An inductive switch near each end of a robot's track must report when the carriage runs too far, and we need the target that it senses. The target goes on the end of the carriage plate, which is 31 mm thick. Measure from the lower edge of that end face. Two M4 threads, 12 mm apart, enter the face 14.7 mm above the edge. The switch points upwards. Its sensing end is 18 mm wide across the track and 8 mm along it, lies 43.3 mm below the edge, and detects steel up to 5 mm away. In normal work the switch stays at least 7 mm outside the end face. In an overrun the carriage passes over it until the switch's far side is 40 mm inside the face, and it must stay tripped all the way without being touched. Heights scatter by a millimetre or two. Needed: 400 a year, two per machine.

The switch ends up underneath the carriage, so a target that met it head-on would be crushed. I use an angle instead: one leg is screwed to the end face, and the other runs back under the plate and slides over the switch.

It is 3 mm mild steel, which the switch senses well, laser-cut and bent once. Both legs are 66 mm. The lower one reaches 63 mm inside the face, past the 40 mm of the worst overrun. Below the plate only the sheet's 3 mm stands outside, so the switch stays free in normal work. The width of 25 mm covers the 18 mm switch with 3.5 mm to spare on each side.

The nominal gap is 2 mm, well within the 5 mm range. Two upright slots, 9 by 4.5 mm, let the fitter move the flag about 2 mm up or down to set it.

The part in OpenSCAD (millimetres):

```openscad
// Switch flag. The origin is the outer corner of the bend, at the middle of the width; x runs inward under the plate and z up.
// At the nominal gap, the lower edge of the plate's end face lies at x = 3.04, z = 41.3.

$fn = 96;
eps = 0.01;

GA11 = 3.04;
CLEARANCE = 4.5; // M4
// bent, to cover its switch to the end of an overrun instead of striking it
foot = 66;
upright = 66;
width = 25;
FLAG_SCREWS = [[-6, 56], [6, 56]]; // [y, z]
FLAG_SLOT = 9;

function bend_radius(t) = t < 5 ? t : 1.25 * t;

function arc(centre, r, from, to, steps = $fn / 4) =
    [for (i = [0 : steps])
        let (a = from + (to - from) * i / steps)
        centre + r * [cos(a), sin(a)]];

// A bent angle: the foot runs along +x and the upright along +y from the outer corner.
module angle_section(t, foot, upright) {
    r = bend_radius(t);
    centre = [r + t, r + t];
    polygon(concat(
        arc(centre, r + t, 180, 270),
        [[foot, 0], [foot, t]],
        arc(centre, r, 270, 180),
        [[t, upright], [0, upright]]
    ));
}

module upright_slot(length, width) {
    a = (length - width) / 2;
    hull()
        for (y = [-a, a])
            translate([0, y]) circle(d = width);
}

difference() {
    rotate([90, 0, 0])
        linear_extrude(height = width, center = true)
            angle_section(GA11, foot, upright);

    // the slots set the gap over the switch
    for (spot = FLAG_SCREWS)
        translate([-eps, spot[0], spot[1]])
            rotate([90, 0, 90])
                linear_extrude(height = GA11 + 2 * eps)
                    upright_slot(FLAG_SLOT, CLEARANCE);
}
```
